At the end of a small linear slide away from its motor, a plate must carry the lead screw's free end and stop the carriage. The screw axis lies 20 mm above the slide's underside. Its 5 mm journal reaches 4.5 mm past the plate's inner face and runs in a 695 ball bearing, 13 mm across and 4 mm wide. The base's floor, 30 mm wide, enters the plate by 0.5 mm and offers a ledge at 5.3 mm height. It also has a central keyway, 2.52 mm wide and 4.5 mm long, and two M2.5 threads 20 mm apart, both at 3 mm height. A stalled carriage, 14 to 28 mm above the underside, can press on the inner face with 130 N, so nothing may stand out there. The plate must return to its place without gauges. Room is 35 mm wide and 38 mm high; 1,500 a year.

The plate has to place a bearing accurately against a ledge and a keyway, so I mill it from 6061-T6 flat bar and cut bearing seat, rebate and dowel hole in one set-up. The seat is 12.99 mm for a press fit and 4 mm deep, which leaves the bearing flush with the inner face. A 1.5 mm lip with a 10 mm hole backs the outer ring and clears the turning inner one.

The rebate, 0.5 mm deep, rests on the ledge and sets the height. A 2.5 mm dowel, pressed 3 mm deep between the screws, sets the plate sideways.

At 30 x 28 x 5.5 mm the plate covers the carriage's full height. A hit at its top edge pries on the two screws with 130 x 28 / 3 = 1,210 N, against about 2,400 N of clamping at 0.6 N m. It bends most at the screws' height, where 17.5 mm of its width is free of holes and 5 mm thick: 130 x 25 / 73, about 45 MPa. The screw heads are sunk in the outer face.

CAD program (build123d, mm):

```python
"""Far plate."""

from build123d import *

WIDTH = 30
AXIS_H = 20  # screw axis above the underside
LEAD_IN = 0.3  # chamfer on the bearing seat and the dowel's hole
CLEARANCE = {2.5: 2.9, 3: 3.4}
COUNTERBORE = {2.5: 5, 3: 6}
TONGUE, LEDGE_H = 0.5, 5.3  # the base's floor runs this far into the plate, which rests on its ledge and bears on its end
PLATE_T = 5.5
PLATE_CHAMFER = 0.5
FAR_PLATE_H, FAR_LIP_D = 28, 10
PLATE_SCREW = 2.5
PLATE_SCREW_PITCH, PLATE_SCREW_H, PLATE_BORE_DEPTH = 20, 3, 2.7
DOWEL_D = 2.5
DOWEL_DEPTH = 3
DOWEL_DRILL, DOWEL_RUN_OUT = 2.4, 0.5  # drilled beyond the reamer
BEARING_D = 13
BEARING_W = 4
PRESS = 0.01  # the dowel's hole and the bearing's N7 seat are undersize by this much; the bearing is also shut in between the lip and the end of the screw's thread
PLATE_SCREW_PLACES = [(side * PLATE_SCREW_PITCH / 2, PLATE_SCREW_H - AXIS_H) for side in (-1, 1)]
DOWEL_PLACE = (0, PLATE_SCREW_H - AXIS_H)


def rim(part, d, z):
    """The round edges of diameter d about the z axis, at the height z."""
    circles = part.edges().filter_by(GeomType.CIRCLE)
    return [e for e in circles if abs(e.radius - d / 2) < 1e-3 and (e.arc_center - Vector(0, 0, z)).length < 1e-3]


def end_plate(outline):
    """The plate with the rebate for the base's floor, the dowel's hole and two screw holes. Origin: the screw axis on the inner face, 20 above the underside; y is up, and z runs to the outer face."""
    with BuildPart(mode=Mode.PRIVATE) as plate:
        extrude(outline, PLATE_T)
        with Locations((0, -AXIS_H)):
            Box(WIDTH, LEDGE_H, TONGUE, align=(Align.CENTER, Align.MIN, Align.MIN), mode=Mode.SUBTRACT)
        with Locations((*DOWEL_PLACE, TONGUE)), Locations(Rot(180, 0, 0)):
            CounterSinkHole((DOWEL_D - PRESS) / 2, DOWEL_D / 2 + LEAD_IN, DOWEL_DEPTH, counter_sink_angle=90)
            Hole(DOWEL_DRILL / 2, DOWEL_DEPTH + DOWEL_RUN_OUT)
        with Locations(Plane.XY.offset(PLATE_T)), Locations(PLATE_SCREW_PLACES):
            CounterBoreHole(CLEARANCE[PLATE_SCREW] / 2, COUNTERBORE[PLATE_SCREW] / 2, PLATE_BORE_DEPTH)
    return plate.part


def far_plate_outline():
    with BuildSketch(mode=Mode.PRIVATE) as outline:
        with Locations((0, -AXIS_H)):
            Rectangle(WIDTH, FAR_PLATE_H, align=(Align.CENTER, Align.MIN))
        chamfer(outline.vertices(), PLATE_CHAMFER)
    return outline.sketch


with BuildPart() as plate:
    add(end_plate(far_plate_outline()))
    Hole(FAR_LIP_D / 2)
    Hole((BEARING_D - PRESS) / 2, BEARING_W)  # seat of bearing 695
    chamfer(rim(plate, BEARING_D - PRESS, 0), LEAD_IN)

result = plate.part
```
